- Slides over eggs in a tray and lifts an inkjet head to suit each one, without smearing the print.
- Datum: nozzle centre, on the head housing's underside; X along the sweep, Y across, Z up, mm. The housing and its bracket are above Z 0, within X ±15.5.
- Eggs: crown radius 18, spaced 48 in X and 52 in Y, crowns varying by 5. Sweep speed 250 mm/s, steady force 1.6 N.
- Nozzles at Z −1.5, swath 12.7 in Y; they must pass 2 to 6 above the crown.
- Rows change with the datum 40 beyond the end egg.
- Carrier plate above: 31 × 42, from Z 0 to −2, with 16-wide wings rising at 25° and M3 threads at X ±22.8, Z 1.
- Wears, and is wiped clean of ink; 400 a year plus spares.

It must slide on shell without scratching and be easy to wipe, so it is black acetal, milled from sheet.

The sole is at Z −6. It is flat for 20 mm, then rises 8 mm towards each end on a 40 mm radius, so an egg meets a ramp and not an edge. At 68 long, each end stops 6 short of the end egg's crown when rows change. The sides rise 5 mm for the move across.

Wet ink sits on the crown, so only two rounded runners touch the shell. The channel between them is 15 wide and 2.4 deep. An 18 mm crown enters it by 1.8, which leaves 0.6 above the ink and 2.7 to the nozzles. The ink passes through a 10 × 15 window.

The carrier plate lies in a pocket 2 deep with 0.3 play all round, which leaves 1.6 mm of floor above the channel's flat part. The channel starts to rise before the wings do, so the floor thins to 1.0 mm at X ±16.4; no egg bears on it there, only on the thicker runners. The screw heads are sunk into the channel's roof, out of the egg's way.

The part in CadQuery (millimetres):

```python
"""Shoe."""

import math
import cadquery as cq

SIDES = (-1, 1)
THICK = 2
CLEAR = {2: 2.4, 3: 3.4, 4: 4.5, 5: 5.5}  # clearance holes
SHOE_L, SHOE_W, SHOE_R, SOLE_Z, SHOE_LIP = 68, 50, 14, -6, 1.5
SHOE_FLAT, SHOE_RISE, SIDE_FLAT, SIDE_RISE = 20, 8, 18, 5  # along the row, and across it
SHOE_TOP = SOLE_Z + SHOE_RISE + SHOE_LIP
CHANNEL_W, CHANNEL_DEPTH, RUNNER_R = 15, 2.4, 2  # a shell's crown stands 1.8 into the channel and 2.7 under the nozzles
INK_WINDOW = (10, 15)
PLATE_L, PLATE_W, PLATE_R, PLATE_PLAY = 31, 42, 3, 0.3
WING_W = 16
WING_ANGLE = 25
WING_SCREW = 6.2
SOLE_SINK = 6.7


def mirrored(half):
    """The corners of an outline that is symmetric in x."""
    return half + [(-x, y) for x, y in half[::-1]]


def rounded_block(length, width, height, radius, z):
    """A block with rounded upright edges that stands on the level z."""
    return (
        cq.Workplane("XY", origin=(0, 0, z))
        .box(length, width, height, centered=(True, True, False))
        .edges("|Z")
        .fillet(radius)
    )


def wing_hole():
    """The middle of the right wing's hole, on its underside, as (x, z)."""
    angle = math.radians(WING_ANGLE)
    x = PLATE_L / 2 + WING_SCREW * math.cos(angle) + 2 * THICK * math.sin(angle)
    z = THICK + WING_SCREW * math.sin(angle) - 2 * THICK * math.cos(angle)
    return x, z


def sole_radius(length, flat, rise):
    """Of the arc that leaves the sole's flat and has risen so far at the rim."""
    return (((length - flat) / 2) ** 2 + rise ** 2) / (2 * rise)


def saddle(z):
    """The two corners of the wings' slope that starts from the level z and ends on the shoe's top."""
    angle = math.radians(WING_ANGLE)
    foot = PLATE_L / 2 + (THICK - z) * math.tan(angle / 2)
    return [(foot, z), (foot + (SHOE_TOP - z) / math.tan(angle), SHOE_TOP)]


def channel_section():
    """Across the row, from the sole up: flanks of 45 degrees, rounded into runners and roof."""
    mouth, beyond = CHANNEL_W / 2, CHANNEL_W / 2 + RUNNER_R / 2
    corners = mirrored([(beyond, -1), (beyond, 0), (mouth, 0), (mouth - CHANNEL_DEPTH, CHANNEL_DEPTH)])
    return (
        cq.Sketch()
        .polygon(corners + corners[:1])
        .vertices("not (<X or >X)")
        .fillet(RUNNER_R)
        .reset()
    )


def shoe_screw(side):
    """Where a wing's screw enters the channel's roof."""
    angle = math.radians(WING_ANGLE)
    radius = sole_radius(SHOE_L, SHOE_FLAT, SHOE_RISE)
    x, z = wing_hole()
    dx, dz = SHOE_FLAT / 2 - x, SOLE_Z + radius - z
    across = dx * math.cos(angle) + dz * math.sin(angle)
    along = dz * math.cos(angle) - dx * math.sin(angle)
    rise = along - math.sqrt((radius - CHANNEL_DEPTH) ** 2 - across ** 2)
    return side * (x - rise * math.sin(angle)), 0, z + rise * math.cos(angle)


def make_shoe():
    """Two runners ride over the shells; the channel between them follows their curve and clears the wet print. Origin: the nozzle centre, on the housing's underside."""
    radius = sole_radius(SHOE_L, SHOE_FLAT, SHOE_RISE)
    section = channel_section()
    channel = (
        cq.Workplane("YZ", origin=(0, 0, SOLE_Z))
        .placeSketch(section)
        .extrude(SHOE_FLAT / 2, both=True)
    )
    for i in SIDES:
        channel = channel.union(
            cq.Workplane("YZ", origin=(i * SHOE_FLAT / 2, 0, SOLE_Z))
            .placeSketch(section)
            .revolve(45, (0, radius, 0), (-i, radius, 0))
        )
    roof = SHOE_TOP - SHOE_LIP
    channel = channel.cut(
        cq.Workplane("XY", origin=(0, 0, roof))
        .box(2 * SHOE_L, SHOE_W, radius - roof, centered=(True, True, False))
    )

    # the half behind the row, then its mirror image
    height = SHOE_TOP - SOLE_Z
    half = (
        cq.Workplane("XY", origin=(0, 0, SOLE_Z))
        .box(SHOE_L, SHOE_W / 2, height, centered=(True, False, False))
        .edges("|Z and >Y")
        .fillet(SHOE_R)
    )
    for plane, length, flat, rise in (("XZ", SHOE_L, SHOE_FLAT, SHOE_RISE), ("YZ", SHOE_W, SIDE_FLAT, SIDE_RISE)):
        r = sole_radius(length, flat, rise)
        half = half.intersect(
            cq.Workplane(plane)
            .center(0, SOLE_Z + r)
            .slot2D(flat + 2 * r, 2 * r)
            .extrude(SHOE_L, both=True)
        )
    shoe = half.union(half.mirror("XZ"))

    shoe = shoe.cut(rounded_block(*INK_WINDOW, height, 2.5, SOLE_Z))
    shoe = shoe.cut(channel)
    for z, width in ((0, SHOE_W), (-THICK, WING_W + 2 * THICK)):  # for the housing, and for the plate's wings
        shoe = shoe.cut(
            cq.Workplane("XZ").polyline(mirrored(saddle(z))).close().extrude(width / 2, both=True)
        )
    shoe = shoe.cut(
        rounded_block(PLATE_L + 2 * PLATE_PLAY, PLATE_W + 2 * PLATE_PLAY, THICK, PLATE_R, -THICK)
    )

    # screw hole with a countersink of 90 degrees for M3, open towards the sole
    sink, hole = SOLE_SINK / 2, CLEAR[3] / 2
    screw = (
        cq.Workplane("XZ")
        .polyline([
            (0, -CHANNEL_DEPTH),
            (sink, -CHANNEL_DEPTH),
            (sink, 0),
            (hole, sink - hole),
            (hole, SHOE_RISE),
            (0, SHOE_RISE),
        ])
        .close()
        .revolve(360, (0, 0, 0), (0, 1, 0))
    )
    for side in SIDES:
        shoe = shoe.cut(
            screw.rotate((0, 0, 0), (0, 1, 0), -side * WING_ANGLE).translate(shoe_screw(side))
        )
    return shoe


result = make_shoe()
```
